A child slides and twists each rod of a tabletop foosball game with this part. The rod is 6 mm plated steel with a 0.8 mm end chamfer. A plain 2.4 mm hole crosses it 20 mm from its end, true to 0.3 mm. The part goes on last, when the rod is already in the cabinet. Measured from that hole, the cabinet wall comes as close as 16.5 mm at the inner end of the stroke, and the part may reach 78 mm outwards. The next rod is 67 mm away. It must stay on under a 90 N pull and carry 1 N m to the rod without slipping, in damp hands, indoors. Output is 300,000 a year.

Twist and pull both go through the rod's cross hole. A 2.2 x 10 mm thread-forming screw passes through the neck and the rod, and 1.5 mm into the far wall. At 1 N m that wall sees 37 MPa (124 N on 1.5 x 2.2 mm). Polypropylene would yield, so I mould the handle in PA6, which bears about 45 MPa when moist. A 90 N pull gives 11 MPa.

The socket is 6.15 mm, a slip fit, and its floor lies 0.5 mm past the rod's end. The handle can therefore slide and turn until the screw finds the hole, despite 0.3 mm of scatter.

The handle is 56 mm long. Its guard ends 9 mm from the hole, 7.5 mm short of the wall. The 17.5 mm grip has slots along the mould's pull and four ring grooves, which give hold and thin the wall.

The model, in FreeCAD:

```python
"""Handle. The origin is on the rod's axis at the guard's face, and x runs outwards; the rod's cross hole is at x = 9."""

import math

import FreeCAD as App
import Part
from FreeCAD import Vector

DRAFT = 1
ROD_D = 6
ROD_CHAMFER = 0.8
ROD_FREE, ROD_L = 189, 402  # from the rod's middle player to the end away from the handle; overall
HANDLE_HEAD = 4.2
SCREW_PILOT = 1.8
PILOT_ROOM = 0.5
HANDLE_SCREW = 10
HANDLE_SEAT = 5.4
HANDLE_X, HANDLE_L, NECK_HOLE = 184, 56, 9
GUARD_D, GUARD_T, GUARD_RIM = 18.5, 4.5, 2.5
NECK_D, GRIP_D, GRIP_START = 11.5, 17.5, 13.5
GRIP_RINGS = (23, 31, 39, 47)
GRIP_CORE, SLOT_W, SLOT_PITCH, SLOT_WEB = 12, 1.1, 2.7, 2
SOCKET_PLAY, SOCKET_ROOM = 0.15, 0.5  # a slip fit with room past the rod's end: the handle turns and slides until its screw finds the rod's hole
SOCKET, SOCKET_D = ROD_L - ROD_FREE - HANDLE_X + SOCKET_ROOM, ROD_D + SOCKET_PLAY
HOLLOW_D, HOLLOW_L = 5, 51


def turned(points):
    """A closed profile of (x, radius) points, revolved about the x axis."""
    corners = [Vector(x, r, 0) for x, r in points]
    face = Part.Face(Part.makePolygon(corners + corners[:1]))
    return face.revolve(Vector(0, 0, 0), Vector(1, 0, 0), 360)


def screw_pilot(x, seat_y, length):
    """From -y across the rod's bore, and blind into the far wall."""
    return Part.makeCylinder(SCREW_PILOT / 2, length + PILOT_ROOM, Vector(x, -seat_y, 0), Vector(0, 1, 0))


def handle_hollow():
    """The dished face of the guard, the rod's socket with its lead-in and its floor, and the core beyond it."""
    seat = SOCKET - ROD_CHAMFER
    return turned([
        (0, 0),
        (HOLLOW_L, 0),
        (HOLLOW_L, HOLLOW_D / 2 - 0.3),
        (seat + (ROD_D - HOLLOW_D) / 2, HOLLOW_D / 2),
        (seat, SOCKET_D / 2),
        (GUARD_T, SOCKET_D / 2),
        (2.5, SOCKET_D / 2 + 0.3),
        (2, GUARD_D / 2 - GUARD_RIM - 0.5),
        (0, GUARD_D / 2 - GUARD_RIM),
    ])


def barrel(diameter, start, end):
    """A bar along x with rounded ends, each with a flat of radius 1."""
    top = diameter / 2
    r = top - 1
    d = r * math.sqrt(0.5)
    a, b = Vector(start, 0, 0), Vector(end, 0, 0)
    b1, b2 = Vector(end, 1, 0), Vector(end - r, top, 0)
    a2, a1 = Vector(start + r, top, 0), Vector(start, 1, 0)
    half = Part.Wire([
        Part.makeLine(a, b),
        Part.makeLine(b, b1),
        Part.Arc(b1, Vector(end - r + d, 1 + d, 0), b2).toShape(),
        Part.makeLine(b2, a2),
        Part.Arc(a2, Vector(start + r - d, 1 + d, 0), a1).toShape(),
        Part.makeLine(a1, a),
    ])
    return Part.Face(half).revolve(Vector(0, 0, 0), Vector(1, 0, 0), 360)


handle = barrel(GRIP_D, GRIP_START - 2.5, HANDLE_L)
for x in GRIP_RINGS:
    ring = turned([
        (x - 0.5, GRIP_D / 2 - 1.2),
        (x + 0.5, GRIP_D / 2 - 1.2),
        (x + 1, GRIP_D / 2 + 0.2),
        (x - 1, GRIP_D / 2 + 0.2),
    ])
    handle = handle.cut(ring)

# the grip's slots run along the mould's pull
slots = []
inner = SLOT_W / 2
outer = inner + GRIP_D / 2 * math.tan(math.radians(DRAFT))
for i in range(6):
    z = (i - 2.5) * SLOT_PITCH
    section = [
        Vector(-1.5 * HANDLE_L, -SLOT_WEB, z - inner),
        Vector(-1.5 * HANDLE_L, -SLOT_WEB, z + inner),
        Vector(-1.5 * HANDLE_L, -SLOT_WEB - GRIP_D / 2, z + outer),
        Vector(-1.5 * HANDLE_L, -SLOT_WEB - GRIP_D / 2, z - outer),
    ]
    slot = Part.Face(Part.makePolygon(section + section[:1])).extrude(Vector(3 * HANDLE_L, 0, 0))
    slots += [slot, slot.mirror(Vector(0, 0, 0), Vector(0, 1, 0))]
for slot in slots:
    handle = handle.cut(slot)
handle = handle.fuse(barrel(GRIP_CORE, GRIP_START - 0.5, HANDLE_L - 1.5))

neck = turned([
    (0, 0),
    (GRIP_RINGS[0], 0),
    (GRIP_RINGS[0], NECK_D / 2),
    (GUARD_T + 0.3, NECK_D / 2),
    (GUARD_T - 0.3, GUARD_D / 2),
    (0, GUARD_D / 2),
])
rim = [
    e for e in neck.Edges
    if isinstance(e.Curve, Part.Circle) and abs(e.Curve.Radius - GUARD_D / 2) < 1e-4
]
neck = neck.makeFillet(GUARD_RIM / 2, rim)
handle = handle.fuse(neck).removeSplitter()
handle = handle.cut(handle_hollow())

# seat of the screw's head
head_seat = Part.makeCone(
    HANDLE_HEAD / 2 + 0.15,
    HANDLE_HEAD / 2 + 0.15 + 3 * math.tan(math.radians(5)),
    3,
    Vector(NECK_HOLE, -HANDLE_SEAT, 0),
    Vector(0, -1, 0),
)
handle = handle.cut(head_seat).cut(screw_pilot(NECK_HOLE, HANDLE_SEAT, HANDLE_SCREW))

result = handle.removeSplitter()
Part.show(result)
```
